Two driven wheels carry a 2.9 kg floor robot over hard floors, short carpet and door sills, and each needs a tyre; that makes 100,000 a year. The axle stands 32.5 mm above the floor. The rim is 56 mm across and 16 mm wide. From its mid-plane, a ridge 3 mm wide and 1.2 mm high runs round it, and six keys, 2 mm wide, stand 0.9 mm out across its full width. A fixed wall is 2.5 mm from one face of the rim, with edges that come within 1.7 mm, and a gear case 1 mm from the other. Over the right wheel, the edge of an air duct is 34 mm from the axle's centre line. Each tyre bears up to 14 N and drives with up to 18.5 N at its tread. It must go on without glue.

Grip on smooth floors and bite at a sill's edge call for soft rubber with a tread. The tyre is pressed from natural rubber in a mould parted between two rows of blocks, and is stripped off the core.

On the rim it is 65 mm across, twice the axle's height. It is moulded 63.7 mm across, and 16 mm wide like the rim. Each row has 28 blocks, 1.5 mm high and 3.4 mm wide. The rows are staggered by half a pitch, so a sill's edge always finds a block near.

The bore is 54.6 mm, so the tyre is stretched by 2.6 % on the 56 mm rim and holds itself. But the stretch also makes it larger across. A tread moulded at 65 mm grows to about 66.3 mm, 1.3 mm too much: it lifts the axle by some 0.6 mm and leaves 0.9 mm to the air duct instead of 1.5 mm. So the diameters of the tread, of the body under its blocks, of the groove and of the notches' floors are each moulded 1.3 mm smaller than they are to be on the rim. Rubber keeps its volume, so the 60.7 mm body grows to √(60.7² − 54.6² + 56²) = 62 mm; with the blocks that makes 65 mm, and 34 − 32.5 = 1.5 mm is left to the air duct. A groove takes the ridge and stops it from creeping sideways. Six notches take the keys, so the 18.5 N of drive don't depend on friction alone.

The part in build123d (millimetres):

```python
"""Tyre. Its axis is z, and z = 0 is the face of the gear case: the tyre lies from z = -17 to -1, with the rim's mid-plane at -9."""

from build123d import *

DRAFT = 0.6
WHEEL_D = 65.0
WHEEL_W = 16.0
WHEEL_X = 95.5
RIM_D, TREAD_DEPTH, TREAD_BLOCKS = 56.0, 1.5, 28
BEAD = (1.2, 3.0)  # height and width of the ridge that keeps the tyre on its rim
GROWTH = 1.3  # the stretch onto the rim adds so much to the tyre's diameters, so they are moulded smaller
ARM_X = 112.5


def polygon(points, r=0):
    area = sum(a[0] * b[1] - a[1] * b[0] for a, b in zip(points, [*points[1:], points[0]]))
    with BuildSketch() as s:
        Polygon(*(points if area > 0 else points[::-1]), align=None)
        if r:
            fillet(s.vertices(), r)
    return s.sketch


def rect(x0, x1, y0, y1, r=0):
    return polygon([(x0, y0), (x1, y0), (x1, y1), (x0, y1)], r)


def oblong(x, y, w, h, r=0):
    return rect(x - w / 2, x + w / 2, y - h / 2, y + h / 2, r)


def disc(x, y, d):
    with BuildSketch() as s:
        with Locations((x, y)):
            Circle(d / 2)
    return s.sketch


def turned(shape, angle):
    return shape.rotate(Axis.Z, angle)


def prism(sketch, z0, z1, draft=DRAFT, on=Plane.XY):
    """The sketch, true to size at z0, extruded to z1; its sides lean in by the draft (out, if that is negative)."""
    way, bodies = (1 if z1 > z0 else -1), []
    for face in sketch.faces():
        body = Solid.extrude(face.moved(Location((0, 0, z0))), (0, 0, z1 - z0))
        if draft:
            body = body.draft([f for f in body.faces() if abs(f.normal_at().Z) < 0.5], Plane((0, 0, z0), z_dir=(0, 0, way)), draft)
        bodies.append(body.moved(on.location))
    return bodies[0] if len(bodies) == 1 else Compound(bodies)


def post(x, y, d, z0, z1, draft=DRAFT):
    return prism(disc(x, y, d), z0, z1, draft)


def hole(x, y, d, z0, z1):
    return post(x, y, d, z0, z1, 0)


def pad(*bodies):
    add([s for b in bodies for s in b.solids()])


def cut(*bodies):
    add([s for b in bodies for s in b.solids()], mode=Mode.SUBTRACT)


WHEEL_FACE = WHEEL_X - ARM_X


def rim_keys(more):
    return [turned(oblong((RIM_D - GROWTH) / 2, 0, 1.8 + more, 2 + more), a) for a in range(0, 360, 60)]


mid, tread = WHEEL_FACE + WHEEL_W / 2, WHEEL_D - GROWTH
base = tread - 2 * TREAD_DEPTH
block = disc(0, 0, tread) & rect(base / 2 - 1, WHEEL_D, -1.7, 1.7)
with BuildPart() as tyre:
    pad(prism(disc(0, 0, base), mid - WHEEL_W / 2, mid + WHEEL_W / 2, 0))
    pad(*(turned(prism(block, mid, mid + s * WHEEL_W / 2, 0), 360 * (k + (s + 1) / 4) / TREAD_BLOCKS) for k in range(TREAD_BLOCKS) for s in (1, -1)))
    cut(prism(disc(0, 0, RIM_D - 1.4) + rim_keys(0), mid - WHEEL_W, mid + WHEEL_W, 0), hole(0, 0, RIM_D + 2 * BEAD[0] - GROWTH, mid - BEAD[1] / 2, mid + BEAD[1] / 2))  # it is stretched onto the rim

result = tyre.part
```
